A stretcher with a casualty hangs from two bars between a drone's landing legs; design the bar. From its middle, the legs' axes cross its own 396 mm to each side. The legs are 50 mm aluminium tubes that lean inward by 25 degrees as they rise. A 50 mm wide textile sling lies over the bar 305 mm out on each side. In a hard landing each sling pulls with 910 N, 24 degrees off vertical toward the craft's middle, while the legs try to spread and stretch the bar with 1.8 kN. The casualty's mattress is 394 mm below the bar's axis, and at least 350 mm above it must stay free. Six a year, used in rain and mud.

Slings wear on edges, so the bar is round and smooth, with no brackets or holes where they lie. I use 6061 tube, 50 x 3 mm. Its underside stays 369 mm above the mattress.

The slings pull only 91 mm from the legs' axes: 910 x 91 = 83 N m, or 17 MPa. The spreading legs add 1,800 / 443 = 4 MPa. That leaves plenty for the bending that the legs pass into the welded joints.

Being as thick as the legs, the bar meets them over their full width. Each end is notched to the leaning leg with a 0.2 mm gap for the weld. A 3 mm vent at mid-length lets the gas out when the second end is closed. It opens downward: through a vent on top, rain would get in and couldn't drain, the bar could hold 1.1 litres, and ice could split it. The slings and the legs' pull stretch the underside by up to 17 + 4 = 21 MPa, and three times that at the hole's edge: 63 MPa, about a quarter of the 240 MPa at which 6061-T6 yields. The bending from the legs runs through the bar too and can add to this; the hole leaves room for 240 / 3 - 21 = 59 MPa of it, over three times what the slings cause.

The model, in CadQuery:

```python
"""Crossbar. The origin is where one leg's axis crosses the bar's; z runs along the bar, its middle at z = 396, and x points up."""

import math
import cadquery as cq

ROOT_GAP = 0.2  # of each notched TIG joint
VENT = 3  # in each tube that welding closes
GEAR_D, GEAR_WALL = 50, 3
SHOE_T = 8
SKID_X, SKID_Z = 602, GEAR_D / 2 + SHOE_T
LEG_SPLAY = 25
CROSSBAR_Z, CROSSBAR_TRIM = 475, 5
CROSSBAR_VENT = (0.5, (-1, 0, 0))  # underneath, to keep rain out and let water drain

splay = math.radians(LEG_SPLAY)
length = 2 * (SKID_X - (CROSSBAR_Z - SKID_Z) * math.tan(splay))  # between the legs' axes
start, end = CROSSBAR_TRIM, length - CROSSBAR_TRIM

tube = (
    cq.Workplane("XY", origin=(0, 0, start))
    .circle(GEAR_D / 2)
    .circle(GEAR_D / 2 - GEAR_WALL)
    .extrude(end - start)
)

# Notches for the legs, which lean toward each other; a notch stands off by the root gap.
for z, lean in ((ROOT_GAP, 1), (length - ROOT_GAP, -1)):
    leg = cq.Plane(
        origin=(0, 0, z),
        xDir=(math.sin(splay), 0, -lean * math.cos(splay)),
        normal=(math.cos(splay), 0, lean * math.sin(splay)),
    )
    tube = tube.cut(cq.Workplane(leg).circle(GEAR_D / 2).extrude(100, both=True))

share, side = CROSSBAR_VENT  # share of its length, and the side
vent = cq.Plane(origin=(0, 0, start + share * (end - start)), xDir=(0, 0, 1), normal=side)
tube = tube.cut(cq.Workplane(vent).circle(VENT / 2).extrude(GEAR_D))

result = tube
```
